The operator's monitor stands at the front of a wafer-processing system, on a console that is swung by hand. This part joins the monitor to the console and stays on the console for good.

Take the centre of the console's end face as datum. That face is upright and flat, 54 mm wide and 40 mm high, on an aluminium block. The monitor weighs 5 kg and is 36 mm deep. It has four M4 threads, 8 mm deep, on a 100 mm square centred on the datum. Its raised back measures 370 x 270 mm and should hide the part. The monitor must come off with a hex key from behind.

The system stands in a clean room and is wiped down. We need 20 a year.

The load has to spread from a 54 x 40 mm face to screws 100 mm apart, and a flat plate does that. It is laser-cut from 6061, so it can be welded to the aluminium block, and its holes are drilled. Plate and console are powder coated together after welding.

- **Outline:** 120 mm square with 8 mm corners. That leaves 10 mm from each hole's centre to the edge, and the monitor's back hides it.
- **Holes:** 4.5 mm, clear for M4. They lie 50 - 27 = 23 mm outside the block's sides, so a 7 mm screw head and its key have room.
- **Thickness:** 6 mm. An M4 x 12 screw then enters the monitor by 6 of its 8 mm of thread.

Strength doesn't decide anything here. The monitor's 49 N, 18 mm in front of the plate, pulls the upper two screws with only 49 x 18 / 100 = 9 N.

The model, in FreeCAD:

```python
"""Monitor plate.

x points toward the monitor and z up. The datum, the centre of the console's end face, lies at x = 68, y = z = 0.
"""

import FreeCAD as App
import Part
from FreeCAD import Vector

CLEAR = {3: 3.4, 4: 4.5, 5: 5.5, 6: 6.6, 8: 9, 10: 11, 12: 13.5}  # clearance holes
MONITOR_PLATE_T = 6
MONITOR_OUT = 110
MONITOR_BACK = MONITOR_OUT - 36


def grid(dx, dy, x=0, y=0):
    return [(x + i * dx / 2, y + j * dy / 2) for i in ((-1, 1) if dx else (0,)) for j in ((-1, 1) if dy else (0,))]


def make_monitor_plate():
    plate = Part.makeBox(MONITOR_PLATE_T, 120, 120, Vector(MONITOR_BACK - MONITOR_PLATE_T, -60, -60))
    corners = [e for e in plate.Edges if abs(e.CenterOfMass.y) > 59.9 and abs(e.CenterOfMass.z) > 59.9]
    plate = plate.makeFillet(8, corners)
    holes = [
        Part.makeCylinder(CLEAR[4] / 2, MONITOR_BACK + 1, Vector(0, y, z), Vector(1, 0, 0))
        for y, z in grid(100, 100)  # VESA 100
    ]
    return plate.cut(holes)


result = make_monitor_plate().Solids[0]
Part.show(result)
```
